The outer half of a robot thumb is built on this part, which also houses the screw drive that bends it. From the thumb's joint pin, z points towards the joint's end, y to the sensor's side; the screw's axis is y 0.
- 2.97 mm joint pin, in a fork with an 8.4 mm gap.
- Steel link, 2 mm thick, on a 2.015 mm dowel at y 0.8, z 4.6.
- Motor flange, 14 mm square, 12 mm spigot, on z -32.2; M1.6 at (x,y) (5.4,-5.4) (-5.4,5.4).
- Thrust bearing, 12 mm across; washer against z -24.5.
- Nut: 6 mm wide, with wings 9.4 × 2.46 mm on the axis. It runs between z -24.5 and -4.7, is already on the screw at assembly, and is pulled 6.1 mm in front of the axis with 133 N.
- Sensor, 6 × 19 × 1.8 mm, z -22.6 to -3.6, flush with y 7.
- Cover: M2 from both sides at (y,z) (2.9,-8.5) (2.9,-17.6).
- 200 a year.

Everything lines up on the screw's axis, so I mill one block of 7075, 14 mm square like the motor flange.

A 12.03 mm bore from the motor's end takes the bearing and the flange's spigot. It leaves walls of 0.98 mm. The screw comes with its nut on, so the nut's T-slot, 9.6 × 2.5 mm, starts at that same end. It takes the tilting moment of 133 N × 6.1 mm = 0.8 N m. Beyond the bore the front is cut back to y -2.8, which frees the nut's pin and its rod.

At the joint the block narrows to a lug of 8.2 mm, with a 2.2 mm slot for the link. The sensor's pocket has corners cut past its ends, so a round cutter still leaves square end faces to locate it. The cover's screws find nearly 4 mm of metal on each side of the nut's channel.

The model, in CadQuery:

```python
"""Thumb frame."""

import math
import cadquery as cq

X, Z = cq.Vector(1, 0, 0), cq.Vector(0, 0, 1)
PITCH = {1.6: 0.35, 2: 0.4, 3: 0.5, 8: 0.5}
LEAD_IN = 0.3  # on bores, seats and the lugs that enter forks
LUG_W = 8.2
EAR_R = 3.5
EYE_R = 2.1
PIVOT_D = 3
PIN_SEAT = 2
LINK_SLOT = 2.2
BASE_W, BASE_FRONT, BASE_BACK, BASE_TOP, BASE_END, GUIDE_Y = 14, -7, 7, -4, -32.2, -2.8
NUT_W = 6
NUT_BACK = 4.2
GROOVE_W = 9.6
GROOVE_T = 2.5
GROOVE_END = -3.4
GROOVE_R = 3.5
WINDOW, WINDOW_FLOOR = (-24.5, -4.7), NUT_BACK + 0.15
SEAT_D = 12
SEAT_PLAY = 0.03
FLANGE_SCREWS = [(5.4, -5.4), (-5.4, 5.4)]
FLANGE_THREAD = 4.1
POT_Y = 5.2
POT_Z = (-22.6, -3.6)
POT_PLAY = 0.05
ELBOW = (34.5, 69)
THUMB_CURL = (0.8, -4.6)
COVER_SCREWS = [(37.4, 86.6), (37.4, 77.5)]


def belt(circles, workplane):
    """The outline drawn anticlockwise round circles (u, v, radius); a negative radius is a hollow."""
    normals = []
    for a, b in zip(circles, circles[1:] + circles[:1]):
        du, dv = b[0] - a[0], b[1] - a[1]
        normals.append(math.atan2(dv, du) - math.acos((a[2] - b[2]) / math.hypot(du, dv)))
    outline = workplane
    for k, (u, v, r) in enumerate(circles):
        sense = math.copysign(1, r)
        sweep = sense * (sense * (normals[k] - normals[k - 1]) % math.tau)
        angles = [normals[k - 1] + sweep * t for t in (0, 0.5, 1)]
        start, middle, end = [(u + r * math.cos(angle), v + r * math.sin(angle)) for angle in angles]
        outline = outline.lineTo(*start) if k else outline.moveTo(*start)
        if r:
            outline = outline.threePointArc(middle, end)
    return outline.close()


def block(low, high):
    """A box between two opposite corners."""
    return cq.Workplane("XY", origin=low).box*(b - a for a, b in zip(low, high)) if False else cq.Workplane("XY", origin=low).box(
        high[0] - low[0], high[1] - low[1], high[2] - low[2], centered=False
    )


def slot(x, z0, z1, y0, y1):
    """An upright slot of the link's width, from y0 to y1."""
    return cq.Workplane("XZ", origin=(x, y1, (z0 + z1) / 2)).slot2D(z1 - z0, LINK_SLOT, 90).extrude(y1 - y0)


def hole(d, at, way, depth):
    return cq.Solid.makeCylinder(d / 2, depth, cq.Vector(*at), way)


def lead_in(d, at, way):
    return cq.Solid.makeCone(d / 2 + LEAD_IN, d / 2, LEAD_IN, cq.Vector(*at), way)


def cross_hole(body, d, at, width=None):
    """Through along x; with the piece's width, both mouths are chamfered."""
    body = body.cut(hole(d, (-BASE_W, *at), X, 2 * BASE_W))
    for side in (-1, 1) if width else ():
        body = body.cut(lead_in(d, (side * width / 2, *at), X * -side))
    return body


def tapped(body, d, points, z, depth):
    """Blind threads, drilled three pitches deeper."""
    holes = cq.Workplane("XY", origin=(0, 0, z)).pushPoints(points)
    body = body.cut(holes.circle(d / 2).extrude(depth))
    return body.cut(holes.circle((d - PITCH[d]) / 2).extrude(depth + 3 * PITCH[d]))


def drive_housing(eye):
    """Pivot lug, T-slot for the nut, sensor pocket and bearing seat. The spindle goes in from the motor's end, with its nut on."""
    low, high = WINDOW
    guide = NUT_W / 2 + 0.05
    body = (
        cq.Workplane("YZ", origin=(-BASE_W / 2, 0, 0))
        .polyline([(BASE_FRONT, BASE_END), (BASE_BACK, BASE_END), (BASE_BACK, BASE_TOP), (GUIDE_Y, BASE_TOP), (GUIDE_Y, low + 2), (BASE_FRONT, low + 2)])
        .close()
        .extrude(BASE_W)
        .edges(cq.selectors.NearestToPointSelector((0, GUIDE_Y, BASE_TOP)))
        .fillet(1.5)
        .edges(cq.selectors.NearestToPointSelector((0, GUIDE_Y, low + 2)))
        .fillet(2.2)
    )

    # What enters a fork, with a lead-in round both of its sides
    head = belt(
        [(GUIDE_Y, BASE_TOP, 0), (BASE_BACK, BASE_TOP, 0), (*eye, EYE_R), (0, 0, EAR_R), (GUIDE_Y - 2.2, -3.2, -2.2)],
        cq.Workplane("YZ", origin=(-LUG_W / 2, 0, 0)),
    ).extrude(LUG_W)
    body = body.union(head.faces("|X").edges().chamfer(LEAD_IN))
    body = body.union(head.intersect(block((-LUG_W, -9, BASE_TOP), (LUG_W, 9, BASE_TOP + 2))))
    body = body.union(block((-LUG_W / 2, GUIDE_Y, BASE_TOP - 2), (LUG_W / 2, 0, BASE_TOP)))

    body = body.cut(block((-guide, WINDOW_FLOOR - 12, BASE_END - 2), (guide, WINDOW_FLOOR, high)).edges("|Y").fillet(1.5))
    body = body.cut(
        block((-GROOVE_W / 2, -GROOVE_T / 2, BASE_END - GROOVE_R), (GROOVE_W / 2, GROOVE_T / 2, GROOVE_END))
        .edges("|Y")
        .fillet(GROOVE_R)
    )
    body = body.cut(slot(0, -1.8, 12, -10, 10))

    body = body.cut(block((-guide, POT_Y, POT_Z[0] - POT_PLAY), (guide, POT_Y + 4, POT_Z[1] + POT_PLAY)))
    for x in (-guide + LINK_SLOT / 2, guide - LINK_SLOT / 2):  # the cutter runs out past the corners, so the pocket's ends locate the sensor
        body = body.cut(slot(x, POT_Z[0] - 1.2, POT_Z[1] + 1.2, POT_Y, POT_Y + 4))
    body = body.cut(slot(0, POT_Z[0] + 2, POT_Z[1] - 2, POT_Y - 2, POT_Y))

    body = body.cut(hole(SEAT_D + SEAT_PLAY, (0, 0, BASE_END), Z, low - BASE_END))
    body = body.cut(lead_in(SEAT_D + SEAT_PLAY, (0, 0, BASE_END), Z))
    body = tapped(body, 1.6, FLANGE_SCREWS, BASE_END, FLANGE_THREAD)
    body = cross_hole(body, PIVOT_D, (0, 0), LUG_W)
    return cross_hole(body, PIN_SEAT, eye, LUG_W)


frame = drive_housing((THUMB_CURL[0], -THUMB_CURL[1]))
for y, z in COVER_SCREWS:
    frame = cross_hole(frame, 2, (y - ELBOW[0], ELBOW[1] - z))

result = frame
```
